An indoor model aeroplane steers in pitch and roll with a movable surface behind each wing half; this is the right one. Datum: the hinge line, on the wing's belly face, at the body's middle. x runs outboard and y aft, in mm.
- The wing's rear edge is 6 thick, square, and ends at x 267. Gap to it: 0.6, centred on the hinge line.
- Self-adhesive tape hinges the surface to that edge: two strips 25 wide across the gap on the belly face, at x 66 and 216, and a piece behind each that lines the gap from the other face.
- Travel: 35° each way.
- Air moment at full throw: 0.035 N·m.
- A control horn stands on the belly face at x 44.3. Its foot is 20 long and 1.5 thick, from y 9 to 29.
- A pushrod runs beside the body out to x 19. Near y 110 another horn reaches x 21.5.
- The rudder hinge is at y 110.
- Weight here upsets the balance.
- Quantity: 20 a year.

Bare 6 mm foam is light and just stiff enough. The torsion constant is 108 × 6³ / 3 = 7,800 mm⁴, and with a shear modulus of about 5 MPa the tip twists back about 5° at full load. I accept that, since a frame or spar would add weight at the tail.

The chord is 108 mm, which stops ahead of the rudder hinge and gives 0.024 m². The inner edge starts at x 21 to clear the pushrod and runs out to x 26 to clear the other horn. The tip tapers from x 267 to 232.

After laser cutting, the front edge is bevelled at 45° on the face away from the hinge line, leaving a 0.5 mm land. That frees the 35° throw and makes a last stop on that side. A slit through the sheet takes the horn's foot.

CAD program (build123d, mm):

```python
"""Right elevon. The origin is the brief's datum, but y runs forward here, so the part lies at negative y; z runs from the belly face into the sheet.
The mouth is the body's front end; a station is a distance behind it, and a run is a distance along the curved wing sheet."""

from math import cos, radians, sin, tan
from build123d import *

FOAM = 6  # every sheet
WING_X, WING_STATION, NOSE_SLOPE = -6.5, 1.4, -18
CAMBER = [(62, 250, 11), (7, 620, 22), (30, 450, -6)]
JOINT_LAND, REAR_CHORD = 20, 49  # the flat ahead of the sheet joint, and the rear sheet with its spar
HINGE_HALF = 267
ELEVON_CHORD, ELEVON_HALF, ELEVON_ROOT, ELEVON_HEEL = 108, 232, 21, 26
HINGE_GAP, HINGE_LAND = 0.6, 0.5  # the gap is set in taping
HORN_T = 1.5
HORN_TAB_AT = 19
HORN_TAB_L = 20
WIRE_R = 1.6
WIRE_PIN = 2
ROD_SPLAY = 5  # of this surface's pushrod to the plane of its servo arm
SERVO_UP = 4.5
COLLAR_H = 2.5
ARM_HUB_H = 3
ARM_T = 1.2
ARM_Z = SERVO_UP + COLLAR_H + 0.4 + ARM_HUB_H - ARM_T / 2
RIGHT_SERVO_STATION = 192
STRETCHES = [s for length, radius, turn in CAMBER for s in ((length, 0), (radians(abs(turn)) * (radius + FOAM / 2), turn))]
REAR_RUN = sum(length for length, _ in STRETCHES)
JOINT_RUN = REAR_RUN + JOINT_LAND
HINGE_RUN = JOINT_RUN + REAR_CHORD + HINGE_GAP / 2


def on_wing(run, lift=0):
    """(x, z) from the mouth of the point at that run, lifted from the wing's middle toward the belly. Only here, x runs from the body's back to its belly and z forward."""
    x, z, slope = WING_X, -WING_STATION, radians(NOSE_SLOPE)
    for length, turn in STRETCHES:
        step = min(run, length)
        if turn and step > 0:
            radius, end = length / radians(turn), slope + radians(turn) * step / length
            x, z, slope = x + radius * (cos(slope) - cos(end)), z + radius * (sin(slope) - sin(end)), end
        else:
            x, z = x + step * sin(slope), z - step * cos(slope)
        run -= step
    return x + run * sin(slope) + lift * cos(slope), z - run * cos(slope) + lift * sin(slope)


WIRE_RISE = WIRE_PIN / 2 + WIRE_R * tan(radians(90 - ROD_SPLAY) / 2)


def rod_rise(run):
    return 2 * WIRE_RISE + run * tan(radians(ROD_SPLAY))


HINGE_STATION = -on_wing(HINGE_RUN, FOAM / 2)[1]
ELEVON_HORN_Y = round(FOAM / 2 + ARM_Z + rod_rise(HINGE_STATION - RIGHT_SERVO_STATION), 1)


def hinge_bevel():
    """Section of what the bevel takes off a hinge edge; the tape's face is z = 0 and the hinge line the x axis."""
    edge, depth = -HINGE_GAP / 2, FOAM - HINGE_LAND
    with BuildSketch(Plane.YZ) as section:
        Polygon((edge + HINGE_LAND, 0), (edge + HINGE_LAND, FOAM + 1), (edge - depth - 1, FOAM + 1), align=None)
    return section.sketch


with BuildPart() as elevon:
    with BuildSketch():
        Polygon((ELEVON_ROOT, -HINGE_GAP / 2), (ELEVON_HEEL, -ELEVON_CHORD), (ELEVON_HALF, -ELEVON_CHORD), (HINGE_HALF, -HINGE_GAP / 2), align=None)
        with Locations((ELEVON_HORN_Y, -HORN_TAB_AT)):
            SlotCenterToCenter(HORN_TAB_L, HORN_T, rotation=90, mode=Mode.SUBTRACT)
    extrude(amount=FOAM)
    extrude(hinge_bevel(), amount=HINGE_HALF + 1, mode=Mode.SUBTRACT)

result = elevon.part
```
